This part links a swivelling kingpin to the rear wheel of a light indoor robot, and must let the wheel trail by itself whichever way the robot drives. The 5 mm kingpin comes down through its top, is held by a lock nut and ends 11 mm below the top face; the wheel is 73.7 mm in diameter, measures 30 mm over its side spacers, and turns on a 6 mm axle 54.8 mm below that face. The wheel can carry up to the robot's whole weight of 21 N, on dry floors, and 100 robots are built a year.

A U bent from one sheet gives both axle holes and the kingpin hole in a single laser cut, with no welding. I choose 2 mm 5052-H32, which takes an inside bend radius of 2 mm. The legs stand 30 mm apart, so the axle clamps them on the wheel's spacers and doesn't bend them inward.

The axle lies 19 mm behind the kingpin, about half the wheel's radius. That makes the wheel follow, and a longer trail would push the robot's tail further sideways at each reversal. It also keeps the tyre about 10 mm clear of the kingpin's end.

The weight bends the legs edgewise, where they are strong. At their 24 mm wide root, 21 N × 19 mm over two section moduli of 192 mm³ is about 1 MPa. Each leg slants back to a round eye of 9 mm radius. The holes are 5.3 and 6.3 mm, for free assembly.

CAD program (FreeCAD, mm):

```python
"""Castor fork. Drawn with its legs up."""

import math
import FreeCAD as App
import Part
from FreeCAD import Vector

INCH = 25.4
CHANNEL = 1.5 * INCH
WALL = 2.29
PITCH = 0.75 * INCH
WIDE_XY = PITCH * math.cos(math.radians(45))  # 1.5 in hub pattern
END_HOLE = PITCH - WIDE_XY
RAKE = 3.4  # the frame slopes down to the castor
RAIL_L = 12 * PITCH
RAIL_Y = -(END_HOLE + PITCH / 2)
RAIL_Z = 15.0
DECK_Z = RAIL_Z + CHANNEL
WHEEL_D = 6 * INCH
SKATE_D = 73.7
TAIL_Y = RAIL_Y + RAIL_L
SWIVEL_AT = 5 * PITCH
SWIVEL_H = 15.0
KING_SPACER = (5.1, 7.5, 2.0)  # bore, outside, length
SHEET, BEND_R = 2.0, 2.0
FORK_IN, FORK_CROWN, FORK_EYE_R, TRAIL = 30.0, 24.0, 9.0, 19.0
KING_HOLE, AXLE_HOLE = 5.3, 6.3
SWIVEL_Y = TAIL_Y + SWIVEL_AT
SWIVEL_TOP = WHEEL_D / 2 + (DECK_Z - WALL) * math.cos(math.radians(RAKE)) - SWIVEL_Y * math.sin(math.radians(RAKE))  # above the floor
FORK_DROP = SWIVEL_TOP - SWIVEL_H - KING_SPACER[2] - SKATE_D / 2


def polar(r, angle):
    return r * math.cos(math.radians(angle)), r * math.sin(math.radians(angle))


def bent_u(inside, front, rear, leg, radius):
    """Sheet bent to a U: the web on z = 0 from y = front to rear, and on each bend a leg of the given (y, z) outline."""
    root = SHEET + radius
    flat = inside / 2 - radius  # the bends start here

    def point(x, z):
        return Vector(x, front, z)

    def bend(side, r):
        x, z = polar(r, -45)
        return Part.Arc(point(side * (flat + r), root), point(side * (flat + x), root + z), point(side * flat, root - r)).toShape()

    def line(a, b):
        return Part.LineSegment(point(*a), point(*b)).toShape()

    profile = Part.Wire([
        bend(-1, root),
        line((-flat, 0), (flat, 0)),
        bend(1, root),
        line((flat + root, root), (flat + radius, root)),
        bend(1, radius),
        line((flat, SHEET), (-flat, SHEET)),
        bend(-1, radius),
        line((-flat - radius, root), (-flat - root, root)),
    ])
    web = Part.Face(profile).extrude(Vector(0, rear - front, 0))
    legs = [leg.translated(Vector(x, 0, 0)).extrude(Vector(SHEET, 0, 0)) for x in (inside / 2, -inside / 2 - SHEET)]
    return web.multiFuse(legs).removeSplitter()


def fork_leg():
    root = SHEET + BEND_R
    eye = Vector(0, TRAIL, FORK_DROP)

    def meet_eye(corner, angle):
        """Where the edge from corner towards the eye's point at angle first meets the eye."""
        spoke = Vector(0, *polar(FORK_EYE_R, angle))
        along = (eye + spoke - corner).normalize()
        return eye + spoke - along * (2 * spoke.dot(along))

    front = Vector(0, -FORK_CROWN / 2, root + 9)
    rear = Vector(0, FORK_CROWN / 2, root + 9)
    eye_front = meet_eye(front, 153)
    eye_rear = meet_eye(rear, -18)
    sides = Part.makePolygon([eye_front, front, Vector(0, -FORK_CROWN / 2, root), Vector(0, FORK_CROWN / 2, root), rear, eye_rear])
    end = Part.Arc(eye_rear, eye + Vector(0, 0, FORK_EYE_R), eye_front).toShape()
    outline = Part.Face(Part.Wire(sides.Edges + [end]))
    hole = Part.Face(Part.Wire(Part.Circle(eye, Vector(1, 0, 0), AXLE_HOLE / 2).toShape()))
    return outline.cut(hole).Faces[0]


part = bent_u(FORK_IN, -FORK_CROWN / 2, FORK_CROWN / 2, fork_leg(), BEND_R)
result = part.cut(Part.makeCylinder(KING_HOLE / 2, 3 * SHEET, Vector(0, 0, -SHEET)))
Part.show(result)
```
